A robot turret must swing a full 360° and then stop hard. A horn on the fixed base meets a loose piece hanging in the turret, pushes it aside, and is held once that piece reaches a buffer. Design the hanging piece; 400 are needed a year.

Datum: the axis of its pin, which lies level and points outward.

- Pin: 25 mm shoulder, 45 mm between faces, with a 2 mm thrust washer at each end.
- Horn: 40 mm wide, its top 95 below the pin. Its foot, 169 below, must stay clear.
- Buffers: one each side, 54 mm across, centred 80 down the piece. Each face lies 25 from the pin's axis when the piece has swung 28°.
- Load: 28 kN from the horn at the drive's peak. In a runaway about 120 kN, with the turret's casting then backing the lower end.
- It must fall back to plumb by its own weight.

The buffers settle the width: with their faces 25 from the pin's axis, the piece is 50 wide. The pin settles the thickness. Of 45 mm, the washers take 4, and 40 leaves 1 mm of play.

I hang the lower end 145 below the pin. That overlaps the horn by 50 and still clears its foot by 24. Both ends are full rounds, so the shape is a plain slot, 170 long overall, plasma-cut from 40 mm S235 plate. Rolled plate can come more than 1 mm over that, which would jam the piece between its washers, so any piece above 40.5 is milled to 40. It is tumbled and blackened, and the eye is drilled at 25.5 for a free fit on the pin.

Once the piece has swung 28°, the horn's top edge bears on it about 14 below the buffer's centre: 28 kN × 14 mm over a section modulus of 16,700 mm³ gives 24 MPa, so mild steel will do. In a runaway the casting behind the lower end takes over. The piece then bends between the pin and its lower round, 120 apart, with the horn about 95 down: 120 kN × 95 × 25 / 120 is 2.4 kN m, or 142 MPa. S235 of this thickness yields at 225 MPa, so it still holds.

At 2.3 kg it drops back without a spring.

CAD program (build123d, mm):

```python
"""Stop dog, laid flat: z runs outward along the pin's axis from the inner face, and x points down."""

from dataclasses import dataclass
from build123d import *

X, Y, Z = Vector(1, 0, 0), Vector(0, 1, 0), Vector(0, 0, 1)
ORIGIN = Vector(0, 0, 0)
CUT = Mode.SUBTRACT
PITCH = {4: 0.7, 5: 0.8, 6: 1, 8: 1.25, 10: 1.5, 12: 1.75, 16: 2, 20: 2.5}
TAP_DRILL = {4: 3.3, 5: 4.2, 6: 5, 8: 6.8, 10: 8.5, 12: 10.2, 16: 14, 20: 17.5}
DRILL_POINT = 0.3  # of the diameter, at 118 degrees
LEAD_IN = 1


def at(way, point=ORIGIN, toward=None):
    """The place at point whose z runs along way, and whose x runs along toward."""
    return Plane(point, x_dir=toward or (Y if abs(way.X) > 0.99 else X - way * way.X), z_dir=way).location


@dataclass(frozen=True)
class Holes:
    """Like holes. way points out of the metal. kind: drill, blind, tap or ream. sink: (diameter, depth) of a counterbore; cone: diameter of a countersink;
    fine: the pitch of a fine thread; port: the tap drill's whole depth, where it differs from the usual."""
    way: Vector
    points: list
    d: float
    depth: float
    kind: str = "drill"
    sink: tuple = None
    cone: float = 0
    fine: float = 0
    port: float = 0

    @property
    def pilot(self):
        """Diameter and depth of the drilled hole."""
        if self.kind == "tap":
            return self.d - self.fine if self.fine else TAP_DRILL[self.d], self.port or self.depth + 2 * PITCH[self.d]
        return (self.d - 0.2, self.depth + 2) if self.kind == "ream" else (self.d, self.depth)


@dataclass(frozen=True)
class Bore:
    """A machined round seat. way points out of the metal; below: how far under mouth its lead-in lies (None: it has none)."""
    way: Vector
    mouth: Vector
    d: float
    depth: float
    below: float = 0


@dataclass(frozen=True)
class Slot:
    """A dowel's hole beside another dowel or a pilot: it fits across, and leaves the dowel half the travel each way along."""
    way: Vector
    points: list
    along: Vector
    d: float
    depth: float
    travel: float = 4


DOG = (120, 50, 40)
DOG_PIN = (25, 60)


def cutter(line):
    return Solid.revolve(Face(Wire.make_polygon([(r, 0, -depth) for r, depth in line])), 360, Axis.Z)


def machine(*features):
    """Cuts bores, holes and slots."""
    for f in features:
        r = f.d / 2
        if isinstance(f, Slot):
            with BuildSketch(*[Plane(at(f.way, p, f.along)) for p in f.points]) as plan:
                SlotCenterToCenter(f.travel, f.d)
            extrude(plan.sketch, f.depth, dir=-f.way, mode=CUT)
            continue
        if isinstance(f, Bore):
            mouth = [(r, 0)] if f.below is None else [(r + LEAD_IN, 0)] * bool(f.below) + [(r + LEAD_IN, f.below), (r, f.below + LEAD_IN)]
            line, points = [(0, 0), *mouth, (r, f.depth), (0, f.depth)], [f.mouth]
        else:
            (small, deep), points = f.pilot, f.points
            mouth = [(f.sink[0] / 2, 0), (f.sink[0] / 2, f.sink[1]), (r, f.sink[1])] if f.sink else [(f.cone / 2, 0), (r, f.cone / 2 - r)] if f.cone else [(r, 0)]
            line = [(0, 0), *mouth, (r, f.depth)] + [(small / 2, f.depth), (small / 2, deep)] * (deep > f.depth) + [(0, deep + DRILL_POINT * small * (f.kind != "drill"))]
        with Locations(*[at(f.way, p) for p in points]):
            add(cutter(line), mode=CUT)


DOG_EYE = Holes(Z, [Z * DOG[2]], DOG_PIN[0] + 0.5, DOG[2])

with BuildPart() as dog:
    with BuildSketch():
        SlotCenterPoint((DOG[0] / 2, 0), (0, 0), DOG[1])
    extrude(amount=DOG[2])
    machine(DOG_EYE)

result = dog.part
```
